On this drone the nose turns with the camera. The housing is the skin round the lens, and it must close the body's front opening at every angle. Datum: the tilt axis, with the lens looking along -z and x aft.

- The opening is a round hole of 56.5 mm radius centred on the axis, in a wall 2.4 mm thick behind the opening's plane. Nothing may rub.
- Travel is 30° each way from the middle, where the opening faces 22° above the lens; stops lie 3° further.
- The lens is 68 mm across, with its axis at x = -9.
- The camera's cradle offers M2.5 threads at (23.5, ±22), on a face at z = -22.
- A fixed arm of the camera's frame, from y = 33.5 to 35.5, enters from behind.
- It sees sun and dust, and is the most visible piece of the aircraft.
- 250 a year.

Only a ball keeps the same gap to a round opening as it turns. I give it a 55 mm radius, so 1.5 mm stays free all round.

It must also stay closed at both ends of travel. The skin therefore runs on until its rim lies 5 mm behind the opening's plane at each end. That makes it well over half a ball, which will not come off a plain mould core in one piece. At 250 a year I sinter it in PA12, with a 1.2 mm wall, then sand and paint the outside.

The frame's arm would come too close to the lower rim at the stop, so a notch 5 mm wide takes 2.5 mm off the rim there. Within the travel, the 2.5 mm that remain still cover the 2.4 mm wall.

In front the ball is cut flat, with a 69 mm hole, 1 mm wider than the lens. Beside it, two posts with sunk seats take the screws from the front.

A flat front alone wouldn't keep the opening closed at the lower end of travel. There the opening's lower edge stands 38° from the lens's axis, but behind the flat and its rounded edge the ball only begins at 61°, so a gap of 9 mm would open below the lens instead of 1.5 mm. The skin of the ball therefore runs on below the lens, on the +x side, as far as a plane through the tilt axis that stands 36° from the lens's axis. It ends at z = -44.5, 2° past the opening's edge. A wall along that plane closes it; this one is 3 mm thick, so that the two posts keep their footing, and the holes for lens and screws go on through it.

The part in OpenSCAD (millimetres):

```openscad
// Nose housing. Two thirds of a ball in one piece, which no mould would release.

$fn = 96;

M25_CLEAR = 2.9;
WALL = 1.3;
PARKED = 30;
TILT_RANGE = 30;
BALL_R = 55;
BALL_GAP = 1.5;
MOUTH_LEAN = 38;
CREASE_DEPTH = 0.2;
LENS_X = -9;
LENS_D = 68;
MOUNT_Z = -28;
FACE_Z = -34;
CHIN_ANGLE = 36;  // from the lens's axis to the plane where the skin ends below the lens
CHIN_WALL = 3;  // along that plane; the screws' posts stand on it
CHIN_SINK = 0.05;  // the chin lies a hair inside the ball, so that it meets the flat's rounded edge in a clean line
SHEET_T = 2;
TAB_Z = -20;
NOSE_SCREWS = [[23.5, -22], [23.5, 22]];
NOSE_FLOOR = 2.5;
NOSE_LAP = 5;
YOKE_Y = 33.5;
RIM_NOTCH = 2.5;  // depth of the notch in the nose's lower rim, for the yoke's right arm
FAR = 300;

BALL_TOP = 60;  // latitude where the ball ends, inside the opening behind
CHIN_SPAN = [-58, -27];  // latitudes of the chin, from below its plane to inside the ball

back = [0, 90 - MOUTH_LEAN - PARKED, 0];
open_half = 90 - TILT_RANGE;
apex = NOSE_LAP / sin(open_half);
notch = (NOSE_LAP - RIM_NOTCH) / sin(open_half);
up = 2 * BALL_R * cos(open_half);
out = 2 * BALL_R * sin(open_half);

function polar(r, angle) = r * [cos(angle), sin(angle)];

function arc(r, from, to, steps) =
    [for (i = [0:steps]) polar(r, from + (to - from) * i / steps)];

// Upright cylinders over a span of z, at points given by x and y.
module rounds(d, span, at = [[0, 0]]) {
    for (p = at)
        translate([p[0], p[1], span[0]])
            cylinder(d = d, h = span[1] - span[0]);
}

// An outline of x and z, extruded between two y.
module across(outline, y) {
    translate([0, y[1], 0])
        rotate([90, 0, 0])
            linear_extrude(y[1] - y[0])
                polygon(outline);
}

// The nose's ball, cut flat round the lens.
module nose_ball(inset) {
    r = BALL_R - inset;
    face = FACE_Z + inset;
    edge = 14 - inset;
    tangent = asin((face + edge) / (r - edge));
    centre = polar(r - edge, tangent);
    side = arc(r, tangent, BALL_TOP, 24);
    rotate_extrude()
        polygon(concat(
            [[0, face]],
            [for (i = [0:7]) centre + polar(edge, -90 + (tangent + 90) * i / 8)],
            side,
            [[0, r * sin(BALL_TOP)]]
        ));
}

// The ball behind the chin's plane, which runs through the tilt axis; for the room inside, less a skin and a wall.
module nose_chin(inset, wall) {
    r = BALL_R - CHIN_SINK - inset;
    intersection() {
        rotate_extrude()
            polygon(concat(
                [[0, r * sin(CHIN_SPAN[0])]],
                arc(r, CHIN_SPAN[0], CHIN_SPAN[1], 10),
                [[0, r * sin(CHIN_SPAN[1])]]
            ));
        rotate([0, -CHIN_ANGLE, 0])
            translate([wall, -FAR / 2, -FAR / 2])
                cube(FAR);
    }
}

module crease() {
    inner = BALL_R - CREASE_DEPTH;
    outer = BALL_R + 1;
    low = 33.3;
    high = 33.9;
    rotate([0, -PARKED - 35, 0])
        rotate_extrude()
            polygon([
                [sqrt(inner * inner - low * low), low],
                [sqrt(outer * outer - low * low), low],
                [sqrt(outer * outer - high * high), high],
                [sqrt(inner * inner - high * high), high]
            ]);
}

module skin() {
    nose_ball(0);
    // Below the lens the ball runs on, so that the pod's mouth stays closed when the lens looks down
    nose_chin(0, 0);
    translate([LENS_X, 0, 0])
        rotate_extrude()
            polygon([
                [0, FACE_Z - 0.6],
                [LENS_D / 2 + 2, FACE_Z - 0.6],
                [LENS_D / 2 + 2.8, FACE_Z + 0.6],
                [LENS_D / 2 + 7, -18],
                [0, -18]
            ]);
}

module room() {
    nose_ball(WALL - 0.1);
    nose_chin(WALL - 0.1, CHIN_WALL);
    rounds(LENS_D + 1, [-BALL_R, MOUNT_Z + 2], [[LENS_X, 0]]);
}

module openings() {
    // Open behind, so that it laps under the pod's mouth over the whole travel
    rotate(back) {
        across([[0, apex], [out, apex + up], [0, 2 * BALL_R], [-out, apex + up]],
               [-2 * BALL_R, 2 * BALL_R]);
        // The lower rim clears the yoke's right arm as far as the stop
        across([[0, notch], [out, notch + up], [0, 2 * BALL_R]],
               [YOKE_Y - BALL_GAP, YOKE_Y + SHEET_T + BALL_GAP]);
    }
    rounds(5.2, [-BALL_R, TAB_Z - SHEET_T - NOSE_FLOOR], NOSE_SCREWS);
    rounds(M25_CLEAR, [FACE_Z, TAB_Z], NOSE_SCREWS);
    // Crease round the forehead
    crease();
}

difference() {
    union() skin();
    union() openings();
    difference() {
        union() room();
        // Two screws beside the lens
        rounds(7.5, [FACE_Z + 1, TAB_Z - SHEET_T], NOSE_SCREWS);
    }
}
```
